Behind a vertical slide stands a motor with its belt, and it needs a housing. Take as origin the slide's flat back, at the housing's lower end; left and right are as seen from the front.

The slide is 98 mm wide. The motor is 56.4 mm square, and its axis lies 36 mm behind the back, or 37.5 mm once the belt is tight. Motor, bracket and pulley occupy heights 36 to 150. The motor's bracket is 60 mm wide and reaches 68 mm behind the back. A cap above, at height 154, and a floor below close the ends; both have screw holes for M4 at ±44.5 across, 5 and 70 mm behind the back. A cable-chain bracket hangs on the rear with M4 screws at height 75, 7.1 and 35.1 mm to the right, and pulls with about 10 N. The cables enter from the rear at height 103.5, 30 mm to the left, through a 20 mm bush. The motor runs warm. We build 300 a year.

Three walls of constant section with screw ports in the corners make an extrusion: 6063, cut to 154 mm, then drilled and tapped. The open side lies against the slide's back, so no fourth wall is needed.

Outside it is 98 mm wide, flush with the slide, and 75 mm deep. The inner face of the rear wall lies 71 mm back. The motor's rear reaches 37.5 + 28.2 = 65.7 mm with the belt tight, which leaves 5.3 mm. The motor's bracket reaches further, to 68 mm, and leaves 3 mm, the smallest gap.

The side walls are 3 mm. The rear is 4 mm, because the chain bracket's M4 screws thread straight into it. Four corner ports, 7.5 x 10 mm, carry M4 threads 10 mm deep at both ends for cap and floor. The 20 mm hole takes the cable bush. Shallow grooves 8 mm wide run along the sides.

CAD program (FreeCAD, mm):

```python
"""Motor box. x runs up, y to the left and z to the front; the slide's back is z = 0, and the housing's lower end lies at x = -9.5."""

import math
import FreeCAD as App
import Part
from FreeCAD import Vector

PITCH = {3: 0.5, 4: 0.7, 5: 0.8, 6: 1.0}  # ISO metric coarse
FOOT_H = 15
COLUMN_L = 456
COLUMN_Z = FOOT_H + 3
COLUMN_TOP = COLUMN_Z + COLUMN_L
SLIDE_W = 98
RIB_W, RIB_DEEP, RIB_STEP = 8, 0.6, 18
X_AT = -148
CHAIN_H = 19
CHAIN_R = 57
CHAIN_BEND_X = 51
CHAIN_BEND_LINKS = 8
CHAIN_PITCH = 2 * CHAIN_R * math.sin(math.pi / (2 * CHAIN_BEND_LINKS))
CHAIN_LINKS = 8
CHAIN_END_X = CHAIN_BEND_X - CHAIN_LINKS * CHAIN_PITCH
BRACKET_H = 26
BRACKET_SCREWS = 28
Z_MID = 503.5
Z_FOOT = 340
Z_L = 308
Z_END = Z_FOOT + Z_L - Z_MID
BOX_D, BOX_L, BOX_WALL, BOX_BACK = 75, 154, 3, 4
BOX_PORTS = [(side * 44.5, -h) for side in (-1, 1) for h in (5, BOX_D - 5)]
BOX_INLET_A = 30
BUSH_HOLE = 20
DOWN = Vector(0, 0, -1)
LEFT = Vector(-1, 0, 0)
RIGHT = Vector(1, 0, 0)


def grid(dx, dy, x=0, y=0):
    """The corners of a rectangle, or the ends of a line, about x, y."""
    return [(x + i, y + j) for i in sorted({-dx / 2, dx / 2}) for j in sorted({-dy / 2, dy / 2})]


def row(count, step):
    return [(k - (count - 1) / 2) * step for k in range(count)]


def at_x(x, spots):
    return [Vector(x, y, z) for y, z in spots]


def at_z(z, spots):
    return [Vector(x, y, z) for x, y in spots]


BOX_FOOT_U = Z_END - BOX_L
CHAIN_TOP_Z = COLUMN_TOP + CHAIN_H / 2 + 2 * CHAIN_R  # the middle of the upper run
BRACKET_U, BRACKET_A = CHAIN_TOP_Z - CHAIN_H / 2 - Z_MID, X_AT - CHAIN_END_X  # the shelf's top, at the chain's end
BRACKET_HOLES = grid(0, BRACKET_SCREWS, BRACKET_U - BRACKET_H + 7, BRACKET_A)


def bar(y, z, width, height):
    """A bar as long as the box, centred on y, z."""
    return Part.makeBox(BOX_L, width, height, Vector(BOX_FOOT_U, y - width / 2, z - height / 2))


def drill(spots, out, d, depth):
    return [Part.makeCylinder(d / 2, depth, spot, out * -1) for spot in spots]


def tap(spots, out, size, depth):
    """A blind thread over its tapping hole."""
    return drill(spots, out, size - PITCH[size], depth + 2 * PITCH[size]) + drill(spots, out, size, depth)


def box_body():
    edge = SLIDE_W / 2
    body = bar(0, -BOX_D / 2, SLIDE_W, BOX_D)
    body = body.cut(bar(0, (BOX_BACK - BOX_D) / 2, SLIDE_W - 2 * BOX_WALL, BOX_D - BOX_BACK))
    body = body.multiFuse([bar(a, h, 7.5, 10) for a, h in BOX_PORTS]).removeSplitter()
    ribs = [bar(side * edge, h - BOX_D / 2, 2 * RIB_DEEP, RIB_W) for side in (-1, 1) for h in row(4, RIB_STEP)]
    return body.cut(ribs)


holes = []
for end, out in ((BOX_FOOT_U, LEFT), (Z_END, RIGHT)):
    holes += tap(at_x(end, BOX_PORTS), out, 4, 10)
holes += drill(at_z(-BOX_D, BRACKET_HOLES), DOWN, 4, BOX_BACK)
holes += drill([Vector(CHAIN_TOP_Z - Z_MID, BOX_INLET_A, -BOX_D)], DOWN, BUSH_HOLE, BOX_BACK)

box = box_body().cut(holes).removeSplitter()

result = box
Part.show(result)
```
